A subsea vehicle and its cage each hang from a steel lifting post, and the post needs a base to spread its pull into the plate below. Design that base.

Take the post's axis and the plate's top face as datum. The post ends in a spigot of 110 mm diameter, 25 mm long, with a 7 mm chamfer round its lower edge. Above the spigot the post is 120 mm in diameter. The plate below has six M20 threads on a 184 mm circle, the first on the x axis, and a 70 mm cable hole in its middle. The screws are 50 mm long with 30 mm heads, and the thinner of the two plates is 25 mm.

The worst pull is 206 kN straight up, dynamic factor included. It lives in seawater, and 24 are needed a year.

The pull enters at the spigot and leaves at the screws, 37 mm further out, so the base works as a ring in bending. I make it a flat disc of 316, 240 mm across and 25 mm thick, laser-cut from plate.

Clamped at the spigot and loaded on the screw circle, it sees about 0.54 F/t² = 0.54 × 206,000 / 625 = 178 MPa. The yield is about 205, so 25 mm is the least I would use, and the first one should be proof-loaded. It also matches the spigot's length, and leaves each 50 mm screw 25 mm of thread.

The bore is 111 mm, half a millimetre clear all round. The weld fills the chamfer: 206 kN over π × 110 × 7 mm² is 85 MPa. Alone, at the underside, it would be a hinge and no clamp: the ring would roll about it under 206 kN × 36.5 mm / 2π = 1.2 kN m and see about 270 MPa at its bore, past yield. So a second weld, a 10 mm fillet, must run round the 120 mm post on the base's top face. The clamping moment is at most 178 × 25² / 6 = 18,500 N mm per mm; with some 21 mm between the welds, that puts about 126 MPa on the fillet's 7 mm throat. The fillet ends 7 mm short of the screw heads. Six 22 mm holes take the M20 screws, and the rim stands 13 mm outside their heads.

The part in FreeCAD (millimetres):

```python
"""Bullet foot."""

import math
import FreeCAD as App
import Part
from FreeCAD import Vector


def ring_of(radius, count, start=0):
    """Points evenly spaced on a circle."""
    turns = [math.radians(start + 360 * k / count) for k in range(count)]
    return [(radius * math.cos(t), radius * math.sin(t)) for t in turns]


CENTRE = [(0, 0)]
CLEAR = {4: 4.5, 6: 6.6, 8: 9, 10: 11, 12: 13.5, 16: 17.5, 20: 22}
BULLET_FOOT = 240
BULLET_FOOT_T = 25
BULLET_HOLES = ring_of(92, 6)
BULLET_SPIGOT = 110


def discs(d, z0, z1, at=CENTRE):
    """Round bosses from z0 to z1."""
    return [Part.makeCylinder(d / 2, z1 - z0, Vector(x, y, z0)) for x, y in at]


foot = discs(BULLET_FOOT, 0, BULLET_FOOT_T)[0]
foot = foot.cut(discs(BULLET_SPIGOT + 1, 0, BULLET_FOOT_T))
foot = foot.cut(discs(CLEAR[20], 0, BULLET_FOOT_T, BULLET_HOLES))

result = foot
Part.show(result)
```
